At the nose of a small hexacopter, a pilot's camera looks forward from between two horizontal plates. This part holds it upright. Heights are from the lower plate's top, y from the centre line, in mm.

- Camera: 32 mm square board, M2 holes on a 28 square, lens barrel up to 20 across.
- Lower plate: 1.6 thick, with slots 9 x 1.6 across the craft at y = ±10.5, each end opened by a 2.2 hole.
- Upper plate: underside at 60, 1.5 thick, with 3 mm holes at y = ±6.
- Two soft rubber flanges, 10 across and 1.5 thick, lie under the upper plate at y = ±19.
- Pillars leave 42 between them.
- It must not rattle, though the pillars' length varies a little, and should need no screws of its own.

1,500 a year, at low cost.

The camera is light, so 1.5 mm phenolic laminate, routed flat, is enough and cheap.

With no screws allowed, the two plates trap it. Two tabs, 10.5 mm wide, stand in the lower slots and reach into their round ends, with about 0.1 mm of play in all. Two pegs of 2.6 x 1.5 mm have a diagonal of 3 mm, so their corners fill the round holes above.

Long pillars would let the plate rattle, so its shoulders stop at 58.9 mm and press 0.4 mm into the rubber flanges, which hold it down. Short pillars would clamp a top edge at 60 mm and bow the upper plate, so this edge stops at 59.7 mm, which allows for pillars up to 0.3 mm short. The pegs still end at 61.5 mm.

The cutter runs out in a 2.2 mm round beside each tab and peg. Otherwise its radius would remain in the corner and keep the plate from seating.

The plate is 40 mm wide, inside the 42 mm between pillars. The lens hole is 21 mm, centred 23 mm up, with four 2.2 mm holes round it.

The model, in CadQuery:

```python
"""Flight camera plate, drawn flat: x is the height above the lower plate's top, y is from the centre line, z is the thickness."""

import math
import cadquery as cq

PLATE_T = 1.5
BOARD_T = 1.6
STANDOFF_L = 60
TAB_SLOT_AT, TAB_SLOT, TAB_RELIEF_D = (-129.5, 10.5), (9, 1.6), 2.2  # the lower plate's slots for the tabs: place (only y matters here), size and round ends
UPRIGHT_HALF, UPRIGHT_TOP_HALF = 20, 12
UPRIGHT_SQUEEZE = 0.4  # its shoulders press so far into the two rubber flanges, which hold it down on the lower plate
UPRIGHT_GAP = 0.3  # its top edge stops so far below the upper plate, for short pillars
LENS_HEIGHT, LENS_HOLE = 23, 21
LENS_PATTERN, M2_CLEAR = 28, 2.2  # the standard 32 mm board camera
TAB_PLAY, TAB_R = 0.1, 0.5
TAB_W = round(TAB_SLOT[0] + math.sqrt(TAB_RELIEF_D**2 - PLATE_T**2) - TAB_PLAY, 1)  # its corners reach the slot's round ends
PEG_W = 2.6
PEG_Y = 6
DAMPER_FLANGE_T = 1.5

shoulder = STANDOFF_L - DAMPER_FLANGE_T + UPRIGHT_SQUEEZE
top = STANDOFF_L - UPRIGHT_GAP
tab_end = -BOARD_T
peg_end = STANDOFF_L + PLATE_T
relief_r = TAB_RELIEF_D / 2
tab_low, tab_high = TAB_SLOT_AT[1] - TAB_W / 2, TAB_SLOT_AT[1] + TAB_W / 2
peg_low, peg_high = PEG_Y - PEG_W / 2, PEG_Y + PEG_W / 2

# the +y half; the cutter runs out beside each root of the tab and the peg
half = (
    cq.Workplane("XY")
    .moveTo(0, 0)
    .lineTo(0, tab_low - TAB_RELIEF_D)
    .threePointArc((relief_r, tab_low - relief_r), (0, tab_low))
    .lineTo(tab_end, tab_low)
    .lineTo(tab_end, tab_high)
    .lineTo(0, tab_high)
    .threePointArc((relief_r, tab_high + relief_r), (0, tab_high + TAB_RELIEF_D))
    .lineTo(0, UPRIGHT_HALF)
    .lineTo(shoulder, UPRIGHT_HALF)
    .lineTo(shoulder, UPRIGHT_TOP_HALF + 2)
    .lineTo(top, UPRIGHT_TOP_HALF)
    .lineTo(top, peg_high + TAB_RELIEF_D)
    .threePointArc((top - relief_r, peg_high + relief_r), (top, peg_high))
    .lineTo(peg_end, peg_high)
    .lineTo(peg_end, peg_low)
    .lineTo(top, peg_low)
    .threePointArc((top - relief_r, peg_low - relief_r), (top, peg_low - TAB_RELIEF_D))
    .lineTo(top, 0)
    .close()
    .extrude(PLATE_T)
)
half = half.edges("|Z").edges("<X or >X").fillet(TAB_R)
half = half.edges("|Z").edges(">Y").fillet(1)
for x, y, r in ((shoulder, UPRIGHT_TOP_HALF + 2, 2), (top, UPRIGHT_TOP_HALF, 1)):
    half = half.edges("|Z").edges(cq.selectors.NearestToPointSelector((x, y, PLATE_T / 2))).fillet(r)

plate = (
    half.mirror("XZ", union=True)
    .faces(">Z")
    .workplane(origin=(LENS_HEIGHT, 0, PLATE_T))
    .hole(LENS_HOLE)
    .rarray(LENS_PATTERN, LENS_PATTERN, 2, 2)
    .hole(M2_CLEAR)
)

result = plate
```
